A telescoping leg has a chromed ram, 79.86 mm in diameter, that slides at up to 100 mm/s. Please design its lower guide.

The guide sits in a screwed-on gland. Datum: the shoulder inside the gland. From there the gland has a 90 H7 bore for 62 mm; above it the leg tube begins, honed to 90 H8. The thread between gland and tube has play and does not centre them, yet the ram's upper guide runs in that same tube bore, so the two guides must be in line.

The guide is also the end stop. At full reach the upper guide, a ring with a flat end face of 60 to 87.7 mm diameter, lands on it 112 mm above the shoulder with 25 kN.

Side load while walking is up to about 11 kN. Grease, rain and some grit. Six a year.

Alignment decides the shape. The lower 61 mm or so is pressed into the gland at 90.09 mm. The upper 50 mm stands out of the gland at 89.97 mm and slides into the honed tube. The bush thus centres the gland on the bore that the upper guide uses, and the thread only has to hold.

Phosphor bronze suits slow, greased sliding on chrome. Over 80 × 112 mm, 11 kN is only 1.2 MPa on average. The end face meets the ring on about 760 mm², so the 25 kN stop load gives 33 MPa on average.

The bore is 80 mm, 0.14 mm over the ram, because pressing in closes part of that. Both bore ends are chamfered.

I turn pilot, press seat and bore in one chucking from cored bar, so that they are true to each other.

The part in FreeCAD (millimetres):

```python
"""Guide bush, drawn upside down: z = 0 is the top end, on which the upper guide lands, and z = 112 the end on the gland's shoulder."""

import FreeCAD as App
import Part
from FreeCAD import Vector

PRESS = 0.09  # a bush is so much larger than its H7 seat
LEAD_IN = 1
SLEEVE_SOCKET = 50
GUIDE_BORE, GUIDE_D, GUIDE_LENGTH = 80, 90, 112
GUIDE_PILOT = GUIDE_D - 0.03  # the bush stands out of the sleeve and centres itself in the bore that the ring runs in
GUIDE_FIT = GUIDE_D + PRESS

# (diameter, z)
GUIDE_PROFILE = [
    (GUIDE_BORE, LEAD_IN),
    (GUIDE_BORE + 2 * LEAD_IN, 0),
    (GUIDE_PILOT - LEAD_IN, 0),
    (GUIDE_PILOT, 2 * LEAD_IN),
    (GUIDE_PILOT, SLEEVE_SOCKET),
    (GUIDE_FIT, SLEEVE_SOCKET + LEAD_IN),
    (GUIDE_FIT, GUIDE_LENGTH - LEAD_IN),
    (GUIDE_FIT - LEAD_IN, GUIDE_LENGTH),
    (GUIDE_BORE + LEAD_IN, GUIDE_LENGTH),
    (GUIDE_BORE, GUIDE_LENGTH - LEAD_IN / 2),
]

points = [Vector(d / 2, 0, z) for d, z in GUIDE_PROFILE]
face = Part.Face(Part.makePolygon(points + points[:1]))
piece = face.revolve(Vector(0, 0, 0), Vector(0, 0, 1), 360)

result = piece
Part.show(result)
```
